This part insulates one flank of a stator tooth from the coil wound round it. Sizes are in the tooth's cross-section: x from its centre line, y from the motor's axis.

- Flank: x = 5.5, from y = 35.5 to 52.5, with 0.5 mm radii in both corners.
- Shoe at y = 35.5: iron out to x = 6.5. Yoke at y = 52.5: iron out to x = 14.1, the slot's middle.
- The slot's middle lies at x = 9.5 beside the shoe.
- Wires: nearest edge at x = 5.78. By the shoe they reach x = 8.7.
- The stack is 53 mm long; at least 3 mm of creepage from wire to iron at its ends.
- About 280 V peaks, 155 °C, then varnish.
- The same part must serve the left and the right flank.
- 480 000 a year.

Only 0.28 mm separates the flank from the first wire, so a moulded wall is out. Polyester film 0.25 mm thick fits, in a laminate made for class F. It is cut flat with a steel-rule die and creased into a channel over a heated mandrel.

The web covers the 17 mm flank. The leg over the shoe is 3.3 mm long and ends at x = 8.8, just past the last wire there. The leg under the yoke is 7.6 mm, since bare iron runs on to the slot's middle. Both stop 0.7 to 1 mm short of that middle, so liners from two teeth don't collide.

The creases are 0.3 mm inside and 0.55 mm outside. That is just more than the tooth's own 0.5 mm corners, so the film lies flat on the iron.

At 59 mm long it stands 3 mm out of each end. It is straight and equal at both ends, so turning it end for end makes the other hand.

The part in build123d (millimetres):

```python
"""Slot liner. Polyester film between the coil and the tooth's right flank; the left one is the same, end for end."""

from build123d import *

SHEET = 0.5
SHEETS = 106
STACK = SHEET * SHEETS
TOOTH_W = 11
SHOE_Y, YOKE_Y = 35.5, 52.5  # the slot lies between these
LINER_T, LINER_R = 0.25, 0.3
LINER_LEGS = (3.3, 7.6)  # over the shoe and under the yoke
CROWN_RISE = 3  # wire and liner run straight this far past the stack: 3.3 of creepage from wire to iron
LINER_L = STACK + 2 * CROWN_RISE

x, (shoe_leg, yoke_leg) = TOOTH_W / 2, LINER_LEGS
with BuildPart() as liner:
    with BuildSketch() as section:
        Polygon((x, SHOE_Y), (x + shoe_leg, SHOE_Y), (x + shoe_leg, SHOE_Y + LINER_T), (x + LINER_T, SHOE_Y + LINER_T), (x + LINER_T, YOKE_Y - LINER_T),
                (x + yoke_leg, YOKE_Y - LINER_T), (x + yoke_leg, YOKE_Y), (x, YOKE_Y), align=None)
        outside, inside = section.vertices().group_by(Axis.X)[:2]
        fillet(inside, LINER_R)
        fillet(section.vertices().group_by(Axis.X)[0], LINER_R + LINER_T)
    extrude(amount=LINER_L / 2, both=True)

result = liner.part
```
